A drone's legs are clamped by split collars that a gloved hand must open and shut. The collar is 33 mm in diameter and 13 mm high, with its axis as datum. An M4 draw screw crosses its lugs at x = 19 mm, and ends in a 7 mm cross barrel. The lever turns on this barrel and presses on a brass washer whose face is at y = -9.8 mm. It should release about 2 mm of travel, stay shut under vibration and lie close round the collar. A push of up to 50 N at its tip can raise about 800 N in the screw. Supply 1,200 a year for outdoor use.

To stay shut without a lock, the lever has to pass its dead centre. I set a 6 mm radius cam 1 mm off the barrel's axis; it shuts 10° past centre, and opening it gives back nearly 2 mm.

It is milled from 7075 plate, 13 mm high like the collar. A 4.6 mm slot through the cam lets it swing past the draw screw. That leaves 8.4 mm of width on the barrel, so 800 N presses with 800 / (7 × 8.4) = 14 MPa. The thinnest wall round the barrel's hole is 1.5 mm, on the side away from the washer when shut.

The handle is 4 mm thick and curves round the collar at 20 mm radius, 1.5 mm off its skin. A small round heel meets the collar and stops the lever there. A second slot pierces the handle.

The model, in FreeCAD:

```python
"""Cam lever. Drawn shut, round the collar's axis."""

import math
import FreeCAD as App
import Part
from FreeCAD import Vector


def sin(angle):
    return math.sin(math.radians(angle))


def cos(angle):
    return math.cos(math.radians(angle))


def polar(radius, angle):
    return Vector(radius * cos(angle), radius * sin(angle), 0)


COLLAR_D = 33
COLLAR_H = 13
COLLAR_LUG = (23.5, 18)
DRAW_X = 19
CAM_R = 6
CAM_THROW = 1
CAM_ANGLE = 80
BARREL_D = 7
LEVER_T = 4
CAM_WASHER_T = 0.8  # brass, softer than the cam, so that it takes the wear
CAM = Vector(DRAW_X, -COLLAR_LUG[1] / 2 - CAM_WASHER_T - CAM_R - CAM_THROW * sin(CAM_ANGLE), 0)


def toward(centre, point, distance):
    """The point at a distance from the centre, on the way to another point."""
    return centre + (point - centre).normalize() * distance


def meet(c1, r1, c2, r2):
    """Where two circles cross, on the left of the way from c1 to c2."""
    d = c2 - c1
    along = (d.Length ** 2 + r1 ** 2 - r2 ** 2) / (2 * d.Length)
    across = math.sqrt(r1 ** 2 - along ** 2)
    d.normalize()
    return c1 + d * along + Vector(-d.y, d.x, 0) * across


def arc(start, end, centre, major=False):
    """The shorter arc round the centre, or the longer one."""
    middle = toward(centre, (start + end) * 0.5, (start - centre).Length)
    if major:
        middle = centre * 2 - middle
    return Part.Arc(start, middle, end).toShape()


def slot(x, length, width):
    """A slot along x, cut from the collar's axis towards -y."""
    r = width / 2
    a = length / 2 - r
    outline = Part.Wire([
        Part.LineSegment(Vector(x - a, 0, -r), Vector(x + a, 0, -r)).toShape(),
        Part.Arc(Vector(x + a, 0, -r), Vector(x + a + r, 0, 0), Vector(x + a, 0, r)).toShape(),
        Part.LineSegment(Vector(x + a, 0, r), Vector(x - a, 0, r)).toShape(),
        Part.Arc(Vector(x - a, 0, r), Vector(x - a - r, 0, 0), Vector(x - a, 0, -r)).toShape(),
    ])
    return Part.Face(outline).extrude(Vector(0, -COLLAR_D, 0))


radius = COLLAR_D / 2 + LEVER_T / 2 + 1.5
inner = radius - LEVER_T / 2
outer = radius + LEVER_T / 2
blend = 2.1  # rounds the inside corners
axis = Vector(0, 0, 0)

# the spine wraps the collar from -165 to -80 degrees, then bends away to the cam
chord = CAM + Vector(0, -2.5, 0) - polar(radius, -80)
bend_r = chord.Length ** 2 / (2 * chord.dot(polar(1, -80)))
bend = polar(radius + bend_r, -80)
bend_near = bend_r + LEVER_T / 2
bend_far = bend_r - LEVER_T / 2

lobe = CAM + polar(CAM_THROW, CAM_ANGLE)
heel_r = 2.5
heel = polar(COLLAR_D / 2 + 2.5, -150)  # the heel that stops it on the collar

lobe_corner = meet(bend, bend_far, lobe, CAM_R)
lobe_blend = meet(bend, bend_near + blend, lobe, CAM_R + blend)
heel_blend_1 = meet(axis, inner - blend, heel, heel_r + blend)
heel_blend_2 = meet(heel, heel_r + blend, axis, inner - blend)

p1 = polar(outer, -165)
p2 = polar(outer, -80)
p3 = lobe_corner
p4 = toward(lobe, lobe_blend, CAM_R)
p5 = toward(bend, lobe_blend, bend_near)
p6 = polar(inner, -80)
p7 = toward(axis, heel_blend_1, inner)
p8 = toward(heel, heel_blend_1, heel_r)
p9 = toward(heel, heel_blend_2, heel_r)
p10 = toward(axis, heel_blend_2, inner)
p11 = polar(inner, -165)
tip = polar(radius, -165) + polar(LEVER_T / 2, 105)

plan = Part.Wire([
    arc(p1, p2, axis),
    arc(p2, p3, bend),
    arc(p3, p4, lobe, major=True),
    arc(p4, p5, lobe_blend),
    arc(p5, p6, bend),
    arc(p6, p7, axis),
    arc(p7, p8, heel_blend_1),
    arc(p8, p9, heel),
    arc(p9, p10, heel_blend_2),
    arc(p10, p11, axis),
    Part.Arc(p11, tip, p1).toShape(),
])
lever = Part.Face(plan).extrude(Vector(0, 0, COLLAR_H))
lever.translate(Vector(0, 0, -COLLAR_H / 2))

lead = 0.3
lever = lever.cut(Part.makeCylinder(BARREL_D / 2, COLLAR_H, CAM - Vector(0, 0, COLLAR_H / 2)))
lever = lever.cut(Part.makeCone(BARREL_D / 2, BARREL_D / 2 + lead, lead,
                                CAM + Vector(0, 0, COLLAR_H / 2 - lead)))
for x in (DRAW_X + 3.5, -3):
    lever = lever.cut(slot(x, 20, 4.6))

result = lever
Part.show(result)
```
